- Hinge axle on which a mop handle's link rocks, forward and back, in a plastic base.
- All positions are along the axle from the middle of the base.
- Two PP lugs carry it, with inner faces at ±15.25 mm. The hole is 5.91 mm wide and enters from the left; it ends blind in the right lug at 19.6 mm.
- A recess 8.2 mm wide in the left lug has its floor at −19.3 mm, where the hole's mouth has a 0.4 mm chamfer.
- The PP link between the lugs bears on it with a 5.91 mm bore over the middle 22 mm, and 6.1 mm beyond. The tight length is slotted along its underside: it grips the axle, so that the link turns but doesn't flop.
- It must stay put in the lugs while the link turns.
- Load: 100 N across it, and a 3 Nm twist from steering.
- Damp indoor use; must not rust.
- Quantity: 50,000 a year.

Stainless steel 304 resists the damp without a coating that the link could wear through. The pin is cold headed from wire in one blow, which suits a small plain head at this volume.

The shank is 6 mm, so it is 0.09 mm tight in both lugs and in the middle of the link. The 3 Nm twist puts 3,000 / 34 = 88 N on each lug, or 88 / (6 × 3.5) = 4.2 MPa. The 100 N push adds 50 N to each; even in line with the twist's force, that makes 138 / (6 × 3.5) = 6.6 MPa, which is low for PP. It is 38.5 mm long and stops 0.4 mm short of the blind end, so that the head seats first.

The head is 8 mm wide and 1.8 mm high, enough to stop the pin at the recess. A diamond knurl, drawn plain, is rolled over the first 3.8 mm under it. It bites into the left lug and keeps clear of the link. A 0.4 mm chamfer leads the tip into the holes.

The part in CadQuery (millimetres):

```python
"""Axle, along Z. The origin is under the head, at -19.3 mm in the brief; the head is up, and the shank runs down, toward the right lug."""

import cadquery as cq

AXLE_D, AXLE_L, AXLE_HEAD_D, AXLE_HEAD_H, AXLE_EDGE = 6, 38.5, 8, 1.8, 0.4


def axle_profile():
    r, head = AXLE_D / 2, AXLE_HEAD_D / 2
    return [(0, -AXLE_L), (r - AXLE_EDGE, -AXLE_L), (r, AXLE_EDGE - AXLE_L), (r, -AXLE_EDGE / 2), (r + AXLE_EDGE / 2, 0),
            (head, 0), (head, AXLE_HEAD_H - AXLE_EDGE), (head - AXLE_EDGE, AXLE_HEAD_H), (0, AXLE_HEAD_H)]


# the knurl under the head is left plain
axle = cq.Workplane("XZ").polyline(axle_profile()).close().revolve(360, (0, 0, 0), (0, 1, 0))

result = axle
```
